In an electrostatic paint head, a pin must carry up to 80 kV and up to 300 µA through a plastic manifold to the metal spindle in front. Taking the manifold's rear face as z = 0, it enters an M6 thread 16 mm deep, followed by a 3.2 mm hole to the front face at z = 30; a compression spring of 0.3 mm wire, 2.8 mm outside and 8 mm free, fills the last 6 mm and must stay on the pin when the spindle is off. From behind comes a lead with a sprung 4 mm plug, its pin 9 mm long and its body 8 mm across, pulled out by hand at service; 100 pins are needed a year.

The current is tiny, so the pin's size comes from its fits. Brass C360 conducts, cuts cleanly and suits a plug contact; the pin is turned from bar.

The rear head is 8 mm across, matching the plug's body, and 12 mm long. A 4 mm reamed socket, 9.5 mm deep, takes the whole plug pin. Two flats 7 mm apart take a spanner to tighten the pin.

The M6 thread ends at 14 mm, before the tapped hole does, so the head seats on the manifold. A 3 mm stem then runs with 0.1 mm clearance to z = 24, leaving the spring its 6 mm. The spring is compressed by 2 mm and keeps touching the spindle. Its inside is 2.2 mm, so a 2.24 mm spigot, 0.8 mm long, grips the end coil and keeps it from falling out.

The model, in build123d:

```python
"""Contact pin. Takes the lead's plug behind the manifold, and a spring to the spindle in front."""

import math
from build123d import *

PRESS = 0.04
SMALL_EDGE = 0.3
POINT = 140  # drill points
MANIFOLD_T = 30
STEM_D = 3
CONTACT_HEAD_D = 8
CONTACT_HEAD_L = 12
CONTACT_FLATS = 7
CONTACT_THREAD_L = 14
PLUG_PIN = 4
PLUG_PIN_L = 9
CONTACT_SPRING = {"wire": 0.3, "outer": 2.8, "active_coils": 7, "free_length": 8, "fitted_length": 6}
CONTACT_SPIGOT, CONTACT_SPIGOT_L = CONTACT_SPRING["outer"] - 2 * CONTACT_SPRING["wire"] + PRESS, 0.8  # grips the spring's end coil
THREAD_NOSE = 2
FLIP = Rot(180, 0, 0)
ON_FLOOR = (Align.CENTER, Align.CENTER, Align.MIN)
HANGING = (Align.CENTER, Align.CENTER, Align.MAX)


class Round(float):
    """A corner's radius, where a plain number is its chamfer."""


def section(*corners):
    """The half section of a turned piece, from corners (diameter, z) or (diameter, z, chamfer or Round)."""
    with BuildSketch() as half:
        Polygon(*[(c[0] / 2, c[1]) for c in corners], align=None)
        for d, z, size in (c for c in corners if len(c) == 3):
            corner = half.vertices().sort_by_distance((d / 2, z))[0]
            (fillet if isinstance(size, Round) else chamfer)(corner, size)
    return Plane.XZ * half.sketch


def point_length(d, angle=POINT):
    return d / 2 / math.tan(math.radians(angle / 2))


def drilled(d, depth):
    """A blind hole with its drill's point, down from z = 0."""
    with BuildPart() as hole:
        revolve(section((0, 0), (d, 0), (d, -depth), (0, -depth - point_length(d))), Axis.Z)
    return hole.part


def ream_drill(d):
    return round((d - 0.15) * 20) / 20


def reamed(d, depth):
    """A blind reamed hole, drilled 1 deeper, down from z = 0."""
    with BuildPart() as hole:
        add(drilled(ream_drill(d), depth + 1))
        Cylinder(d / 2, depth, align=HANGING)
    return hole.part


end, neck = MANIFOLD_T - CONTACT_SPRING["fitted_length"], 4.6
with BuildPart() as pin:
    revolve(section((0, -CONTACT_HEAD_L), (CONTACT_HEAD_D, -CONTACT_HEAD_L, SMALL_EDGE), (CONTACT_HEAD_D, 0, SMALL_EDGE), (neck, 0), (neck, THREAD_NOSE), (6, THREAD_NOSE),
                    (6, CONTACT_THREAD_L, 0.7), (STEM_D, CONTACT_THREAD_L), (STEM_D, end), (CONTACT_SPIGOT, end), (CONTACT_SPIGOT, end + CONTACT_SPIGOT_L, 0.2),
                    (0, end + CONTACT_SPIGOT_L)), Axis.Z)
    with Locations(Pos(0, 0, -CONTACT_HEAD_L) * FLIP):
        add(reamed(PLUG_PIN, PLUG_PIN_L + 0.5), mode=Mode.SUBTRACT)  # 4 mm banana socket
    with Locations((0, 0, -CONTACT_HEAD_L)), GridLocations(0, CONTACT_FLATS + CONTACT_HEAD_D, 1, 2):
        Box(CONTACT_HEAD_D, CONTACT_HEAD_D, 5, align=ON_FLOOR, mode=Mode.SUBTRACT)

result = pin.part
```
